- Closes the left or right side of a benchtop incubator that is 585 mm wide.
- Depths are from the back of the front frame, heights from the top of the base. The rear panel's inner face is at depth 390.5 mm. The lid's lower edge is at height 655 mm and flush with the side.
- The front frame, 1.5 mm thick, the rear panel and the base all bear on this part. The feet under the base are held here, up to 16 mm in from the outer face.
- After both sides are on, an electrics tray 532 mm wide is lowered between them from above.
- Two people lift the 48 kg cabinet, so each side takes 48 x 9.81 / 2 = 235 N.
- Mineral wool lies inside. The outside is wiped with water or 70% ethanol.
- Mass: 2.5 kg at most.
- 6,000 a year, two in each cabinet.

Six thousand a year don't pay for a large press die, so this is flat sheet, cut and folded inward on all four edges. Stainless 304 stands the wiping. At 1 mm it weighs about 2.3 kg; 1.5 mm would make it 3.5 kg.

One part serves both sides. The front flange has screw holes 50, 235, 420 and 605 mm up, and the rear one at 50, 327.5 and 605, so they still match when the panel is turned over. The three holes for the feet are in both the bottom and the top flange.

A 3.5 mm tapping screw has a pitch of 1.3 mm, more than the sheet's thickness. Each 2.7 mm hole therefore gets a collar 1 mm high.

The upright flanges are 18 mm deep, the others 25 mm, to reach over the foot screws. That leaves 535 mm between the two panels, so the tray passes with 1.5 mm on each side.

The part in build123d (millimetres):

```python
"""Side panel. The left one; turned over, it is the right one.

The origin is midway between the two sides, 41.5 mm in front of the back of the front frame and 30 mm below the top of the base; y runs to the rear, z up.
"""

from build123d import *

WIDTH = 585
DEPTH = 434
HALF = WIDTH / 2
SKIN = 1
PLATE = 1.5
UNDER = 30
FRONT = 40
SEAM = 685
REAR = DEPTH - 2 * SKIN
BEHIND, FOOT = FRONT + PLATE, UNDER - PLATE
TRAY = 535
PILOT = 2.7
COLLAR = 1
FOOT_WALL = 3
FOOT_SCREW = 13
FOOT_FAR = 70
X, Y, Z = Vector(1, 0, 0), Vector(0, 1, 0), Vector(0, 0, 1)
BOTH = (-1, 1)
DOWN = (Align.CENTER, Align.CENTER, Align.MAX)
CUT = Mode.SUBTRACT


def at(x, y, z, axis=Z):
    return Plane((x, y, z), z_dir=axis).location


FLIP_SIDE = Pos(Z=UNDER + SEAM) * Rot(Y=180)
WELLS = [(-276.5, 58), (-276.5, 110), (-175, 55)]
FOOT_SCREWS = [at(s * x, y, FOOT - FOOT_WALL, -Z) for s in BOTH for x, y in [*WELLS, (HALF - 1.5 - FOOT_SCREW, REAR - 1 - FOOT_FAR)]]
SIDE_SCREWS = [at(s * 283, FRONT, z, -Y) for s in BOTH for z in range(80, 636, 185)]
REAR_SCREWS = [at(s * 283, REAR + SKIN, z, Y) for s in BOTH for z in (80, (UNDER + SEAM) / 2, 635)]
REAR_SCREWS += [at(s * 150, REAR + SKIN, z, Y) for z in (40, TRAY + 12) for s in BOTH]


def holes(places, d, reach=8):
    with Locations(*places):
        Cylinder(d / 2, 2 * reach, mode=CUT)


def plunged(places, depth):
    """Tapping holes in the 1 mm sheet that begins so deep under the heads; each has a collar on the far side"""
    with Locations(*[place * Pos(Z=-depth - SKIN) for place in places]):
        Cylinder((PILOT + SKIN) / 2, COLLAR, align=DOWN)
    holes(places, PILOT)


def slab(x, y, z, mode=Mode.ADD):
    """A box between two values of each of x, y and z."""
    with Locations((min(x), min(y), min(z))):
        return Box(*(abs(b - a) for a, b in (x, y, z)), align=Align.MIN, mode=mode)


def section(plane, points, t, radius):
    """The cut through a sheet whose middle runs through points."""
    with BuildSketch(plane) as cut:
        with BuildLine():
            FilletPolyline(*points, radius=radius)
        trace(line_width=t)
    return cut.sketch


def folded(plane, points, span, t, inside=1):
    """A strip over span across plane, bent at an inside radius of so many thicknesses."""
    with BuildPart() as strip:
        extrude(section(plane.offset(span[0]), points, t, (inside + 0.5) * t), span[1] - span[0], dir=plane.z_dir)
    return strip.part


def pan(plane, w, h, t, right=None, high=None, left=None, low=None):
    """A folded tray, w x h outside, its outer face on plane. An edge is (depth, lip, length); a negative lip turns outward."""
    edges = [right, high, left, low]
    reach = [size / 2 - 2 * t * bool(edge) for size, edge in zip((w, h, w, h), edges)]
    with BuildPart() as tray:
        slab((-reach[2], reach[0]), (-reach[3], reach[1]), (0, t))
        for k, (depth, lip, length) in ((k, edge) for k, edge in enumerate(edges) if edge):
            side, wall = Plane.XZ.rotated((0, 0, 90 * k)), reach[k] + 1.5 * t
            span = (-length / 2, length / 2) if length else (-reach[(k + 1) % 4], reach[k - 1])
            end = [(wall, depth - t / 2), (wall + t / 2 - lip, depth - t / 2)] if lip else [(wall, depth)]
            add(folded(side, [(reach[k] - t, t / 2), (wall, t / 2), *end], span, t))
            if not length and edges[k - 1] and edges[(k + 1) % 4]:  # the wall runs on to close the corners
                with Locations(side):
                    slab((wall - t / 2, wall + t / 2), (2 * t, depth - 2 * t * bool(lip)), (span[0] - 0.8 * t, span[1] + 0.8 * t))
    return plane * tray.part


with BuildPart() as side:
    upright, level = (18, 0, 0), (25, 0, REAR - BEHIND - 4 * SKIN)
    add(pan(Plane((-HALF, (BEHIND + REAR) / 2, (UNDER + SEAM) / 2), Y, X), REAR - BEHIND, SEAM - UNDER, SKIN, upright, level, upright, level))
    feet = FOOT_SCREWS + [FLIP_SIDE * screw for screw in FOOT_SCREWS]
    for screws, depth in ((feet, FOOT_WALL + PLATE), (SIDE_SCREWS, PLATE), (REAR_SCREWS, SKIN)):
        plunged([screw for screw in screws if screw.position.X < level[0] - HALF], depth)

result = side.part
```
